Head for a three-cylinder, water-cooled generator diesel. Zero is the middle bore's axis on the gasket; x runs forward, y to the inlet side.

- **Block:** bores of 105 mm at x 0, ±115; M14 bolts at x ±57.5, ±172.5, y ±58; 10 mm waterways at (0, ±115; 68), (±57.5; ±34), (−172.5; −34); rocker oil at (57.5; −79); 8 mm dowels at (±172.5; −97).
- **Valves:** exhaust 36 mm, inlet 42, at 24 behind and ahead of each bore; pushrods level with them at y −90.
- **Rockers:** three pedestals at y −54, height 97.5, each on an M8 screw in line with its bore, under a cover whose flange ends at y 31 and its ears at y 45; the cover's M6 screws at x −184, −68, 116 and 184, y −123 and 36.
- **Injectors:** 17 mm bodies, 7 mm nozzles, entering each bore at y 17; two M6 screws each, 21 behind and ahead of the axis, in a face 118 mm up it.
- **Manifolds:** exhaust at y −112, its ports in line with the bores, inlet at y 90, height 48.5; M8 screws for the exhaust 38 behind and 38 above each port, and 38 ahead and 38 below; for the inlet at x ±57.5, 38 above and below.
- **Ends:** in front, at (y; height), a 32 mm water outlet at (0; 53.5) with M8 screws at (−40; 41.5), (−40; 77.5) and (34; 77.5), and a lifting eye on M10 screws at (75; 25.5) and (75; 75.5); behind, a 36 mm core plug at (0; 48.5), and the air cleaner bracket, which is the rear lifting eye too, on M10 screws at (−32; 70.5) and (34; 27.5).

Gas reaches 81 bar, 70 kN per bore; coolant 82 °C. 200 yearly.

Ports, water and bolts cross inside one block, which only cores can form at 200 a year. So the head is cast in iron, in sand with the fire deck down, and its joints, seats and bores are milled.

The body is 396 mm long and 97.5 high. The fire deck is 14 mm thick. The pockets for the pressed-in valve seats leave a bridge of 8 mm between each pair, the hottest spot. Above it, the columns round the valves stand 5 mm apart, so that water flows over the bridge.

Exhaust ports of 28 mm leave on one side and inlet ports of 30 mm on the other, which keeps the hot manifold away from the fresh air. Both have walls of 6 mm against the water, which thin to about 4 beside the bends over the valves.

The injectors lean 28° to the inlet side. Upright, they would come out under the rocker cover; so they emerge beside it, on raised pads. Solid columns round the bolts carry the clamping force from top to gasket. A rail overhangs the exhaust side and takes the cover's screws there.

CAD program (FreeCAD, mm):

```python
"""Cylinder head. Heights count from the crank's axis here: the brief's zero lies at (128, 0, 354.5), and the axes run the same way."""

import math

import FreeCAD as App
import Part
from FreeCAD import Vector


METRIC = {4: (7, 2.8, 3.2, 4.5, 0.7), 5: (8, 3.5, 4.7, 5.5, 0.8), 6: (10, 4, 5.2, 6.6, 1), 8: (13, 5.3, 6.8, 9, 1.25),
          10: (16, 6.4, 8.4, 11, 1.5), 12: (18, 7.5, 10.8, 13.5, 1.75), 14: (21, 8.8, 12.8, 15.5, 2), 16: (24, 10, 14.8, 17.5, 2)}
CLEAR = {d: row[3] for d, row in METRIC.items()}
BLEND = 3
SMALL_BLEND = 2
CYLINDER_PITCH = 115
BLOCK_X0 = -70
BLOCK_X1 = 326
BLOCK_TOP = 353
BLOCK_X = (BLOCK_X0 + BLOCK_X1) / 2
CYLINDERS = [BLOCK_X + k * CYLINDER_PITCH for k in (1, 0, -1)]
MAINS = [BLOCK_X + k * CYLINDER_PITCH for k in (1.5, 0.5, -0.5, -1.5)]
NEAR_Y = -112
HEAD_SPOTS = [(x, y) for x in MAINS for y in (-58, 58)]
TAPPET_GALLERY_AT = (-79, 197)
ROCKER_FEED_AT = (MAINS[1], TAPPET_GALLERY_AT[0])
WATER_WAYS = [(x, 68) for x in CYLINDERS] + [(x, y) for x in MAINS[1:] for y in (-34, 34)][:-1]
WATER_WAY_D = 10
CORE_PLUG_D = 36
DOWEL_D, DOWEL_L = 8, 16
HEAD_DOWELS = [(x, -97) for x in MAINS[::3]]
HEAD_Z = BLOCK_TOP + 1.5
HEAD_TOP = 452
HEAD_FAR_Y = 90
PORT_Z = 403
CAM_AT = (-90, 140)
VALVE_OFFSET = 24
INLET_PORT_OFFSET = 28
EXHAUST_D = 36
INLET_D = 42
VALVE_Z = HEAD_Z + 1.5
SPRING_Z = 440
SPRING_D = 30
VALVE_X = [x + side * VALVE_OFFSET for x in CYLINDERS for side in (-1, 1)]  # exhaust, inlet
VALVE_SPOTS, PUSHROD_SPOTS = [(x, 0) for x in VALVE_X], [(x, CAM_AT[0]) for x in VALVE_X]
GUIDE_D = 14
SEAT_Z = VALVE_Z + 1.5
SEAT_H = 7
EXHAUST_PORT_D, INLET_PORT_D, PORT_WALL, WATER_OUTLET_D, HEAD_JACKET, VALVE_COLUMNS = 28, 30, 6, 32, (HEAD_Z + 14, 431), (41, 45)
PUSHROD_D = 8
OIL_PIPE_SEAT_D = 6.1
ROCKER_AT = (-54, 487.5)
PEDESTAL_SPOTS = [(x, ROCKER_AT[0]) for x in CYLINDERS]
HEAD_RAIL_Y, HEAD_RAIL_Z, FIRE_DECK_Z, HEAD_WAIST_Y, PORT_PAD_RIM = -119, 441, 366, -103, 2
COVER_EAR_D = 18
ROCKER_COVER_SPOTS = [(x, y) for y in (-123, 36) for x in (-56, 60, 244, 312)]
COVER_THREAD_L = 10  # the far row is blind, and ends above the thermostat housing's bolt
INJECTOR_LEAN = 28
INJECTOR_SEAT = 118
INJECTOR_EARS = [(-21, 0), (21, 0)]
INJECTOR_TIP_Y, NOZZLE_L, NOZZLE_D, INJECTOR_D, INJECTOR_PAD_R, INJECTOR_THREAD_L = 17, 78, 7, 17, 8, 14
INJECTORS = [App.Placement(Vector(x, INJECTOR_TIP_Y, HEAD_Z), App.Rotation(Vector(1, 0, 0), -INJECTOR_LEAN)) for x in CYLINDERS]
EXHAUST_EARS = [(-38, 38), (38, -38)]
EXHAUST_SPOTS = [(x + u, PORT_Z + v) for x in CYLINDERS for u, v in EXHAUST_EARS]
INLET_SPOTS = [(x, PORT_Z + side * 38) for x in MAINS[1:3] for side in (-1, 1)]
EXHAUST_PORTS = [(x, PORT_Z) for x in CYLINDERS]
FRONT_EYE_SPOTS = [(75, 380), (75, 430)]
CLEANER_BRACKET_SPOTS = [(-32, 425), (34, 382)]
WATER_OUTLET_Z = 408
THERMOSTAT_SPOTS = [(-40, 396), (-40, 432), (34, 432)]
WAYS = {"X": Vector(1, 0, 0), "Y": Vector(0, 1, 0), "Z": Vector(0, 0, 1)}
TURNS = {"X": App.Rotation(Vector(1, 1, 1), 120), "Y": App.Rotation(Vector(1, 0, 0), 90), "Z": App.Rotation()}


def polar(r, angle, about=(0, 0)):
    return Vector(about[0] + r * math.cos(math.radians(angle)), about[1] + r * math.sin(math.radians(angle)), 0)


def across(axis, level):
    """Lays a flat sketch in the plane across the axis: (y, z), (x, z) or (x, y)."""
    return App.Placement(WAYS[axis] * level, TURNS[axis])


def rounded_path(points, radii, closed):
    """Straight lines through the points, with an arc at each corner that has a radius."""
    points, stations, edges = [Vector(*p) for p in points], [], []
    for k, (p, r) in enumerate(zip(points, radii)):
        if not r:
            stations.append([p])
            continue
        a, b = (points[k - 1] - p).normalize(), (points[(k + 1) % len(points)] - p).normalize()
        half = a.getAngle(b) / 2
        middle = (a + b).normalize()
        stations.append([p + a * (r / math.tan(half)), p + middle * (r / math.sin(half) - r), p + b * (r / math.tan(half))])
    for k, station in enumerate(stations):
        onward = stations[(k + 1) % len(stations)][0]
        if len(station) == 3:
            edges.append(Part.Arc(*station).toShape())
        if (closed or k + 1 < len(stations)) and (onward - station[-1]).Length > 1e-6:
            edges.append(Part.LineSegment(station[-1], onward).toShape())
    return Part.Wire(edges)


def outline(*points):
    """A closed sketch through (u, v) or (u, v, corner radius)."""
    return Part.Face(rounded_path([p[:2] for p in points], [p[2] if len(p) > 2 else 0 for p in points], True))


def rect(u0, u1, v0, v1, r=0):
    return outline((u0, v0, r), (u1, v0, r), (u1, v1, r), (u0, v1, r))


def pad(w, h, r=0, at=(0, 0)):
    return rect(at[0] - w / 2, at[0] + w / 2, at[1] - h / 2, at[1] + h / 2, r)


def band(*wheels):
    """The sketch inside a band drawn round wheels (centre, radius), listed anticlockwise."""
    pairs, edges = list(zip(wheels, wheels[1:] + wheels[:1])), []
    normals = [math.degrees(math.atan2(b[1] - a[1], b[0] - a[0]) - math.acos((r - s) / math.dist(a, b))) for (a, r), (b, s) in pairs]
    for k, ((a, r), (b, s)) in enumerate(pairs):
        on, off = normals[k - 1], normals[k]
        edges.append(Part.Arc(polar(r, on, a), polar(r, on + (off - on) % 360 / 2, a), polar(r, off, a)).toShape())
        edges.append(Part.LineSegment(polar(r, off, a), polar(s, off, b)).toShape())
    return Part.Face(Part.Wire(edges))


def prism(axis, start, end, *sketches):
    place = across(axis, min(start, end)).toMatrix()
    return [sketch.transformed(place).extrude(WAYS[axis] * abs(end - start)) for sketch in sketches]


def edges_at(part, axis, level):
    """The edges that lie in one plane across the axis."""
    way = WAYS[axis]
    return [e for e in part.Edges
            if all(abs(p.dot(way) - level) < 0.01 for p in [e.CenterOfMass, *[v.Point for v in e.Vertexes]])]


def holes(axis, start, end, d, spots):
    face = across(axis, min(start, end))
    return [Part.makeCylinder(d / 2, abs(end - start), face.multVec(Vector(u, v, 0)), WAYS[axis]) for u, v in spots]


def blind_thread(d, depth, start, way):
    """The room of a thread from its start along way; its tap drill runs two pitches further."""
    pitch = METRIC[d][4]
    drill = Part.makeCylinder(round(d - pitch + 0.01, 1) / 2, depth + 2 * pitch, start, way)
    return Part.makeCylinder(d / 2, depth, start, way).fuse(drill)


def tapped(axis, start, end, d, spots):
    face, way = across(axis, start), WAYS[axis] * (1 if end > start else -1)
    return [blind_thread(d, abs(end - start), face.multVec(Vector(u, v, 0)), way) for u, v in spots]


def piped(points, d, bend):
    path = rounded_path(points, [0, *[bend] * (len(points) - 2), 0], False)
    start = Vector(*points[0])
    section = Part.Wire(Part.Circle(start, Vector(*points[1]) - start, d / 2).toShape())
    return path.makePipeShell([section], True, False)


def injector_bores(d, start, end):
    """Round holes along the leaning injectors, measured from where their axes cross the head's underside."""
    return [Part.makeCylinder(d / 2, end - start, Vector(0, 0, start)).transformed(place.toMatrix()) for place in INJECTORS]


def bolt_columns(r):
    """Round the head bolts, each tied to its side wall."""
    return [band(((x, y), r), ((x, 1.5 * y), r)) for x, y in HEAD_SPOTS]


def port_runs():
    """Bore and corners of each port, from its valve to the side of the head."""
    throat = SEAT_Z + SEAT_H
    return [(d, [(x + side * VALVE_OFFSET, 0, throat), (x + side * VALVE_OFFSET, 0, PORT_Z), (x + offset, knee, PORT_Z), (x + offset, face, PORT_Z)])
            for x in CYLINDERS for d, side, offset, knee, face in ((EXHAUST_PORT_D, -1, 0, -58, NEAR_Y), (INLET_PORT_D, 1, INLET_PORT_OFFSET, 40, HEAD_FAR_Y))]


def head_ports():
    gas = []
    for (d, run), valve_d in zip(port_runs(), (EXHAUST_D, INLET_D) * 3):
        throat = Part.makeCone(valve_d / 2 - 3, d / 2 - 1, 14, Vector(*run[0]))
        gas.append(piped(run, d, 22).fuse(throat))
    return gas


def head_jacket():
    """The water that flows round ports, injectors and bolts, and over the bridge between each pair of valves."""
    z0, z1 = HEAD_JACKET
    water = prism("Z", z0, z1, rect(BLOCK_X0 + 20, BLOCK_X1 - 20, -78, 78, 10))[0]
    columns = prism("Z", z0, z1, *bolt_columns(14))
    for d, spot in zip(VALVE_COLUMNS * 3, VALVE_SPOTS):
        columns += holes("Z", z0, z1, d, [spot])
    water = water.cut(columns).removeSplitter().Solids[0]
    water = water.makeFillet(SMALL_BLEND, edges_at(water, "Z", z0) + edges_at(water, "Z", z1))
    water = water.cut([piped(run[1:], d + 2 * PORT_WALL, 24) for d, run in port_runs()])
    water = water.cut(injector_bores(INJECTOR_D + 8, 0, INJECTOR_SEAT))
    water = water.cut(holes("X", BLOCK_X1 - 26, BLOCK_X1, 20, THERMOSTAT_SPOTS))
    water = water.cut(holes("X", BLOCK_X0, BLOCK_X0 + 32, 22, CLEANER_BRACKET_SPOTS))
    return water.fuse(holes("X", BLOCK_X1 - 22, BLOCK_X1, WATER_OUTLET_D, [(0, WATER_OUTLET_Z)]))


def injector_pads():
    return [pad(58, 26, INJECTOR_PAD_R, (place.Base.x, place.multVec(Vector(0, 0, INJECTOR_SEAT)).y - 2)) for place in INJECTORS]


def port_pads(rim=PORT_PAD_RIM):
    return [exhaust_flange(rim).translated(Vector(x, z, 0)) for x, z in EXHAUST_PORTS]


def head_waist():
    """The hollows between the exhaust pads, from the fire deck up to the rail."""
    y0, y1 = NEAR_Y - 30, HEAD_WAIST_Y
    hollows = prism("Y", y0, y1, rect(BLOCK_X0 - 20, BLOCK_X1 + 20, FIRE_DECK_Z, HEAD_RAIL_Z))[0]
    hollows = hollows.cut(prism("Y", y0, y1, *port_pads()))
    waist = []
    for hollow in hollows.Solids:
        corners = [e for e in hollow.Edges if abs(e.CenterOfMass.y - (y0 + y1) / 2) < 0.01
                   and min(abs(e.CenterOfMass.z - z) for z in (FIRE_DECK_Z, HEAD_RAIL_Z)) < 0.01]
        hollow = hollow.makeFillet(5, corners)
        waist.append(hollow.makeFillet(4, edges_at(hollow, "Y", HEAD_WAIST_Y)))
    return waist


def head_rail():
    """It overhangs the near side, with a lug for each of the rocker cover's four near screws."""
    spots, r = ROCKER_COVER_SPOTS[:4], COVER_EAR_D / 2
    rail = Part.makeBox(BLOCK_X1 - BLOCK_X0, -HEAD_RAIL_Y, HEAD_TOP - HEAD_RAIL_Z, Vector(BLOCK_X0, HEAD_RAIL_Y, HEAD_RAIL_Z))
    ears = [band(((x, y), r), ((x, ROCKER_AT[0]), r)) for x, y in spots]
    rail = rail.fuse(prism("Z", HEAD_RAIL_Z, HEAD_TOP, *ears)).removeSplitter().Solids[0]
    corners = [e for e in rail.Edges if abs(e.CenterOfMass.z - (HEAD_RAIL_Z + HEAD_TOP) / 2) < 0.01
               and abs(e.CenterOfMass.y - HEAD_RAIL_Y) < 0.01
               and any(abs(e.CenterOfMass.x - x) < r + 0.01 for x, _ in spots)]
    return rail.makeFillet(BLEND, corners)


def manifold_face():
    """The corners of what is milled on the near side: all under the rail, and a notch for each upper ear of the manifold."""
    notches = [(x + u, z) for x, _ in EXHAUST_SPOTS[::2] for u, z in ((27, HEAD_RAIL_Z), (12, HEAD_TOP - 3), (12, HEAD_TOP + 20), (-13, HEAD_TOP + 20), (-13, HEAD_RAIL_Z))]
    return [(BLOCK_X0 - 30, HEAD_RAIL_Z), (BLOCK_X0 - 30, HEAD_Z - 30), (BLOCK_X1 + 30, HEAD_Z - 30), (BLOCK_X1 + 30, HEAD_RAIL_Z), *notches]


def exhaust_flange(rim=0):
    upper, lower = EXHAUST_EARS
    return band((upper, 10 + rim), ((0, 0), 27 + rim), (lower, 10 + rim), ((0, 0), 27 + rim))


pads = []
for solid, place in zip(prism("Z", HEAD_TOP, HEAD_TOP + 18, *injector_pads()), INJECTORS):
    above = Part.makeBox(80, 60, 30, Vector(-40, -30, INJECTOR_SEAT)).transformed(place.toMatrix())
    pads.append(solid.cut(above))
head = Part.makeBox(BLOCK_X1 - BLOCK_X0, HEAD_FAR_Y - NEAR_Y, HEAD_TOP - HEAD_Z, Vector(BLOCK_X0, NEAR_Y, HEAD_Z))
head = head.fuse([*pads, head_rail()])
head = head.cut(prism("Y", NEAR_Y, NEAR_Y - 30, outline(*manifold_face())))
head = head.cut(head_waist()).removeSplitter()
head = head.cut(head_jacket())
head = head.cut(head_ports())
head = head.cut(holes("Z", HEAD_Z, HEAD_JACKET[0] + 2, WATER_WAY_D, WATER_WAYS))
head = head.cut(holes("X", BLOCK_X0, BLOCK_X0 + 22, CORE_PLUG_D, [(0, PORT_Z)]))
# seats, guides and spring pockets
head = head.cut(holes("Z", HEAD_Z, SEAT_Z + SEAT_H, EXHAUST_D + 1, VALVE_SPOTS[::2]))
head = head.cut(holes("Z", HEAD_Z, SEAT_Z + SEAT_H, INLET_D + 1, VALVE_SPOTS[1::2]))
head = head.cut(holes("Z", SPRING_Z, HEAD_TOP, SPRING_D + 2, VALVE_SPOTS))
for d, spots in ((GUIDE_D, VALVE_SPOTS), (PUSHROD_D + 4, PUSHROD_SPOTS), (CLEAR[14], HEAD_SPOTS), (OIL_PIPE_SEAT_D, [ROCKER_FEED_AT])):
    head = head.cut(holes("Z", HEAD_Z, HEAD_TOP, d, spots))
head = head.cut(injector_bores(NOZZLE_D, -NOZZLE_L, NOZZLE_L))
head = head.cut(injector_bores(INJECTOR_D, NOZZLE_L, NOZZLE_L + 50))
head = head.cut([blind_thread(6, INJECTOR_THREAD_L, place.multVec(Vector(u, v, INJECTOR_SEAT)), place.Rotation.multVec(Vector(0, 0, -1)))
                 for place in INJECTORS for u, v in INJECTOR_EARS])
# dowels and screws
head = head.cut(holes("Z", HEAD_Z, HEAD_Z + DOWEL_L / 2, DOWEL_D + 0.1, HEAD_DOWELS))
head = head.cut(tapped("Z", HEAD_TOP, HEAD_TOP - 14, 8, PEDESTAL_SPOTS))
head = head.cut(holes("Z", HEAD_RAIL_Z, HEAD_TOP, 6, ROCKER_COVER_SPOTS[:4]))
head = head.cut(tapped("Z", HEAD_TOP, HEAD_TOP - COVER_THREAD_L, 6, ROCKER_COVER_SPOTS[4:]))
head = head.cut(tapped("Y", NEAR_Y, NEAR_Y + 17, 8, EXHAUST_SPOTS))
head = head.cut(tapped("Y", HEAD_FAR_Y, HEAD_FAR_Y - 15, 8, INLET_SPOTS))
head = head.cut(tapped("X", BLOCK_X1, BLOCK_X1 - 17, 8, THERMOSTAT_SPOTS))
head = head.cut(tapped("X", BLOCK_X1, BLOCK_X1 - 21, 10, FRONT_EYE_SPOTS))
head = head.cut(tapped("X", BLOCK_X0, BLOCK_X0 + 23, 10, CLEANER_BRACKET_SPOTS))

result = head.removeSplitter()
Part.show(result)
```
